The friction lining of a hoist's holding brake sits on a conical wheel that a spring presses into an iron seat. If power fails, it alone holds the load. Measured inward from the seat's mouth:

- Seat: 20 degrees to the axis, 109 mm radius at the mouth and 95.5 mm at 37 mm, where it ends
- Wheel: a parallel cone, 6 mm smaller in radius, whose nose stands at 27 mm when the lining is new; its fan disc, 112 mm in radius, then stands 10 mm outside the mouth
- Wear: the wheel can follow by 10 mm inward; the lining must bear on its full width throughout
- Spring force 607 N along the axis
- Torque: the rated load puts 27 N m on the shaft; hold at least 1.5 times that
- Stops from 1380 rpm
- Dust, but sealed from the motor's grease
- 2000 a year, plus spares

A 26 mm length uses the whole seat. The new lining reaches from the wheel's nose to 1 mm inside the mouth. After 10 mm of resetting, its nose arrives at the far end of the seat, so the full width bears all the way. That movement wears off 10 x tan 20° = 3.6 mm of the 6 mm radial thickness, and some lining still covers the wheel. But at 10 mm the fan disc meets the rim of the seat. Any further wear would take the spring's force off the lining, and the load could fall with 2.4 mm of lining left. So the lining must be renewed at the latest when the gap between disc and rim, with the brake on, is down to 1 mm.

The material is a resin-bound friction compound. With a friction of 0.35, the torque is 607 / sin 20° x 0.35 x 0.104 m = 65 N m, against the 41 N m required; the friction is still to be tested. The pressure is low: 1775 N on about 18,000 mm² is 0.1 MPa.

It is moulded as one ring, since its 20 degree faces leave the mould freely. Both faces are plain cones. The inner one is bonded to the wheel, so no rivet heads can reach the seat as the lining wears.

CAD program (FreeCAD, mm):

```python
"""Hoist brake lining. Z runs outward along the axis from the motor's mounting face; the seat's mouth is at z = 269."""

import math

import FreeCAD as App
import Part
from FreeCAD import Vector

BRAKE_CONE = 20
HOIST_MOTOR = dict(brake=(232, 269), brake_r=95.5, lining=6, wear=10)


def brake_radius(m, station):
    return m["brake_r"] + (station - m["brake"][0]) * math.tan(math.radians(BRAKE_CONE))


def brake_wheel_faces(m):
    """The nose of a new wheel, and the face of its fan disc."""
    return [station + m["wear"] for station in m["brake"]]


m = HOIST_MOTOR

start, end = brake_wheel_faces(m)[0], m["brake"][1] - 1
small, large = brake_radius(m, start), brake_radius(m, end)
outer = Part.makeCone(small, large, end - start, Vector(0, 0, start))
inner = Part.makeCone(small - m["lining"], large - m["lining"], end - start, Vector(0, 0, start))

result = outer.cut(inner)
Part.show(result)
```
